On the right end of a toy walker's drive shaft, this crank carries the rear leg and also works the front leg's rod. Datum: shaft axis, distances outward from the robot's centre plane, angles anticlockwise seen from the robot's left; mm.

- Shaft: 3.0, ending at 29. From 22.8 outward it has two flats 0.5 deep, facing 75° either side of the leg pin's direction. A clip, 4.5 across, sits at 27.6 to 28.1. The housing ends at 20.
- Rear leg: throw 5.8. Its hub bore is 6.78 at 35.1, narrowing to 6.66 at 40.7, then 4.8 to 43.8. A 2.2 × 13 tapping screw and washer retain it with 0.2 end play each way.
- Rod: bore 10.6, from 20.6 to 23.0, throw 2.2, at 148° from the leg pin. It must not slide off outward.
- Nothing beyond radius 9.4 inside 29.
- Load: 15 N up at the foot, 58 out; 130 mN m stalled; 36 rpm, greased.
- 30,000 a year.

Two throws at different angles on one shaft suit a single moulding, here in ABS.

Nearest the housing is the eccentric, 10.4 mm across, for the rod. A disc of 17.4 by 3.2 mm follows and keeps the rod from sliding off. The eccentric's thick side is cored out, so it doesn't sink as it cools.

The leg pin steps from 6.8 to 4.6 mm. It ends at 44, 0.2 mm beyond the hub, so the washer clamps on the pin and the leg stays free. The foot load bends it most at the disc: 15 × (58 - 27.6) = 456 N mm. With its 2.4 mm core the section modulus is 29 mm³, which gives 16 MPa. A cone blends the pin into the disc there, cut away for the clip.

The bore has matching flats and is 0.02 mm tight. It pushes on to the flats' shoulder, in one position only.

The part in OpenSCAD (millimetres):

```openscad
// Right crank. The shaft's axis is z, with z = 0 in the robot's centre plane. It is drawn toward +z and mirrored at the end, so in the result outward is -z.

$fn = 96;
eps = 0.01;

DRAFT = 0.6;
LEAD_IN = 0.3;
PILOT_D = 1.7;  // for tapping screws 2.2
HIP_PILOT_D = 1.8;  // for the leg's screw, 2.2 x 13: the draft narrows so deep a hole
THROW = 5.8;
ECCENTRIC = 2.2;
ECCENTRIC_LEAD = 148;
ECCENTRIC_D = 10.4;
SHAFT_D = 3;
SHAFT_PLAY = 0.3;
SHAFT_FLAT = 0.5;
SHAFT_FLAT_FROM = 22.8;
CRANK_PRESS = 0.02;
RIGHT_FLATS = [15, 165];
CLIP_D = 4.5;
CASE_HALF = 20;
CRANK_IN = CASE_HALF + SHAFT_PLAY;
DISC_IN = 24.4;
DISC_OUT = 27.6;
DISC_D = 17.4;
PIN_BOSS_D = 6.8;
PIN_ROOT = 0.7;
// inside the rear leg's hub
PIN_SHOULDER = 40.5;
CRANK_PIN_D = 4.6;
CRANK_PIN_END = 44;
CRANK_PILOT_END = 30.5;

function polar(origin, length, angle) = origin + length * [cos(angle), sin(angle)];

// A round boss or core pin, d across at its root (start), narrowing toward its end.
module post(d, start, end, at = [0, 0], draft = DRAFT) {
    tip = d / 2 - abs(end - start) * tan(draft);
    translate([at.x, at.y, min(start, end)])
        cylinder(h = abs(end - start), r1 = end > start ? d / 2 : tip, r2 = end > start ? tip : d / 2);
}

module pin(d, start, end, at = [0, 0]) {
    post(d, start, end, at, draft = 0);
}

// A pin with a lead-in at its end. Its root reaches eps into what it stands on.
module spigot(d, start, end, at = [0, 0], draft = 0) {
    way = sign(end - start);
    tip = d / 2 - abs(end - start) * tan(draft);
    translate([at.x, at.y, 0])
        rotate_extrude()
            polygon([
                [0, start - way * eps],
                [d / 2 + eps * tan(draft), start - way * eps],
                [tip + LEAD_IN * tan(draft), end - way * LEAD_IN],
                [tip - LEAD_IN, end],
                [0, end]
            ]);
}

// A cored hole with a lead-in at its mouth. It runs eps past both ends.
module bore(d, mouth, floor, at = [0, 0], draft = 0) {
    way = sign(floor - mouth);
    post(d, mouth - way * eps, floor + way * eps, at, draft);
    post(d + 2 * (LEAD_IN + eps), mouth - way * eps, mouth + way * 2 * LEAD_IN, at, draft = 45);
}

// Cored hole for a tapping screw.
module pilot(mouth, floor, at, d = PILOT_D) {
    bore(d + 0.06, mouth, floor, at, DRAFT);
}

// What lies beyond the flats of a shaft's end.
module flats(ways, start, end) {
    width = SHAFT_D - SHAFT_FLAT;
    for (way = ways)
        rotate(way)
            translate([SHAFT_D / 2 - SHAFT_FLAT, -width / 2, start])
                cube([2 * SHAFT_FLAT, width, end - start]);
}

// Cores out the fat side of the eccentric.
module crank_pocket() {
    radius = 4.5;
    spread = 32;
    taper = 1;
    bottom = CRANK_IN - eps;
    top = DISC_OUT - 1.8;
    r1 = 1 + eps * tan(taper);
    r2 = 1 - (top - CRANK_IN) * tan(taper);
    rotate(ECCENTRIC_LEAD - 90 - spread) {
        rotate_extrude(angle = 2 * spread)
            polygon([
                [radius - r1, bottom],
                [radius + r1, bottom],
                [radius + r2, top],
                [radius - r2, top]
            ]);
        for (angle = [0, 2 * spread])
            rotate(angle)
                translate([radius, 0, bottom])
                    cylinder(h = top - bottom, r1 = r1, r2 = r2);
    }
}

// Disc and stepped pin for the rear leg; behind the disc, the eccentric for the front leg. Pushed on the shaft's flats up to their shoulder, and kept by a clip.
module crank(ways) {
    crank_pin = [0, -THROW];
    lobe = polar([0, 0], ECCENTRIC, ECCENTRIC_LEAD - 90);
    difference() {
        union() {
            post(DISC_D, DISC_IN, DISC_OUT, draft = 1);
            spigot(ECCENTRIC_D + 0.04, DISC_IN, CRANK_IN, lobe, DRAFT);
            post(PIN_BOSS_D, DISC_IN, PIN_SHOULDER, crank_pin);
            // blends the pin into the disc, clear of the clip
            difference() {
                intersection() {
                    post(PIN_BOSS_D + 2 * PIN_ROOT + 2 * eps, DISC_OUT - eps, DISC_OUT + 2 * PIN_ROOT, crank_pin, draft = 45);
                    pin(DISC_D - 1, DISC_OUT - 2 * eps, PIN_SHOULDER);
                }
                pin(CLIP_D + 0.2, DISC_OUT - 2 * eps, PIN_SHOULDER);
            }
            spigot(CRANK_PIN_D, PIN_SHOULDER, CRANK_PIN_END, crank_pin);
        }
        pilot(CRANK_PIN_END, CRANK_PILOT_END, crank_pin, HIP_PILOT_D);
        post(2.4, DISC_IN - eps, CRANK_PILOT_END, crank_pin);
        crank_pocket();
        // socket
        difference() {
            bore(SHAFT_D - CRANK_PRESS, CRANK_IN, DISC_OUT);
            flats(ways, SHAFT_FLAT_FROM, DISC_OUT + 2 * eps);
        }
    }
}

mirror([0, 0, 1])
    crank([for (way = RIGHT_FLATS) way + 180]);
```
